- Closes the top of a vertical axis's hollow body, roofs the motor behind it and carries the end of a cable chain.
- Datum: centre of the body's top face, in the plane of its rail seat.
- Body: 85 wide, reaching 30 behind. M3 threads at ±24, 27 behind, and at ±34, 3.5 behind.
- Front cover: its back lies 26 ahead; two M3 screws at ±18, 3 above the body.
- Motor cover: 1.21 mm sheet, outer faces at ±42.5 and 149 behind. Each side has M3 screws at 45 and 128 behind, 3 above the body.
- Chain bracket on top: two M4 screws on the centre line, 122 and 138 behind. The chain hangs 168 behind; allow 10 N.
- The whole axis travels sideways at up to 3 m/s².
- Indoors. 200 a year.

One plate does all three jobs, milled from 6061-T6. The front part is 85 mm wide, flush with the body. Behind the body it narrows to 82.6 mm so that the cover sheets lie against its edges and finish flush outside. It ends 0.3 mm short of the rear sheet, so the side screws decide where the cover sits.

Thickness follows from the edge threads. Six M3 screws enter the edges at mid-height, and 6 mm leaves 1.5 mm above and below each. That is also stiff enough: 10 N on a 138 mm overhang bends it by less than 0.1 mm. The four screws into the body are sunk 3.2 mm, which hides their heads. Tumbling breaks the edges before anodising.

The model, in FreeCAD:

```python
"""Z top plate."""

import FreeCAD as App
import Part
from FreeCAD import Vector

PITCH = {3: 0.5, 4: 0.7, 5: 0.8, 6: 1, 8: 1.25}  # ISO 261 coarse
CLEAR = {3: 3.4, 4: 4.5, 5: 5.5, 6: 6.6, 8: 9}  # ISO 273 medium
COUNTERBORE = {3: 6.5, 4: 8, 5: 9.5, 6: 11, 8: 14}
GAUGE_18 = 1.21
SEAT_T = 7
BED_FLOOR = -24
BED_BACK = -30
Z_W = 85
Z_CAP_T = 6
Z_COVER_Z = 26
Z_COVER_SCREWS = 18
Z_CAP_SCREWS = [(side * y, z) for side in (-1, 1) for y, z in ((24, (BED_FLOOR + BED_BACK) / 2), (34, -SEAT_T / 2))]
HOOD_BACK = -149
HOOD_SCREWS = (-45, -128)
BRACKET_SCREWS = (-122, -138)
UP = Vector(0, 0, 1)
BACK = Vector(0, 1, 0)


def block(x0, x1, y0, y1, z0, z1):
    return Part.makeBox(x1 - x0, y1 - y0, z1 - z0, Vector(x0, y0, z0))


def drilled(shape, points, out, d, depth):
    """Holes into the face whose outward normal is out."""
    for p in points:
        shape = shape.cut(Part.makeCylinder(d / 2, depth, Vector(*p), out * -1))
    return shape


def tapped(shape, points, out, d, depth):
    """Blind threads, with the tap drill two pitches deeper."""
    shape = drilled(shape, points, out, d, depth)
    return drilled(shape, points, out, round(d - PITCH[d] + 0.01, 1), depth + 2 * PITCH[d])


def counterbored(shape, points, out, d, depth, sink):
    shape = drilled(shape, points, out, CLEAR[d], depth)
    return drilled(shape, points, out, COUNTERBORE[d], sink)


def at_height(points, z):
    return [(x, y, z) for x, y in points]


Z_CAP_SINK = 3.2


def z_cap_body(plate):
    """Lying flat: x across the body, y toward the front."""
    plate = plate.fuse(block(-Z_W / 2, Z_W / 2, BED_BACK, Z_COVER_Z, 0, Z_CAP_T)).removeSplitter()
    plate = counterbored(plate, at_height(Z_CAP_SCREWS, Z_CAP_T), UP, 3, Z_CAP_T, Z_CAP_SINK)
    return tapped(plate, [(x, Z_COVER_Z, Z_CAP_T / 2) for x in (-Z_COVER_SCREWS, Z_COVER_SCREWS)], BACK, 3, 7)


HOOD_IN = Z_W / 2 - GAUGE_18


def make_z_top_plate():
    tail = block(-HOOD_IN, HOOD_IN, HOOD_BACK + GAUGE_18 + 0.3, BED_BACK, 0, Z_CAP_T)
    corners = [
        e for e in tail.Edges
        if abs(e.CenterOfMass.z - Z_CAP_T / 2) < 1e-4 and e.CenterOfMass.y < HOOD_BACK + 2
        and abs(e.CenterOfMass.x) > 1
    ]
    tail = tail.makeFillet(2, corners)
    plate = drilled(tail, [(0, y, Z_CAP_T) for y in BRACKET_SCREWS], UP, 4, Z_CAP_T)
    plate = z_cap_body(plate)
    for side in (-1, 1):
        plate = tapped(plate, [(side * HOOD_IN, y, Z_CAP_T / 2) for y in HOOD_SCREWS], Vector(side, 0, 0), 3, 8)
    return plate.removeSplitter()


result = make_z_top_plate()
Part.show(result)
```
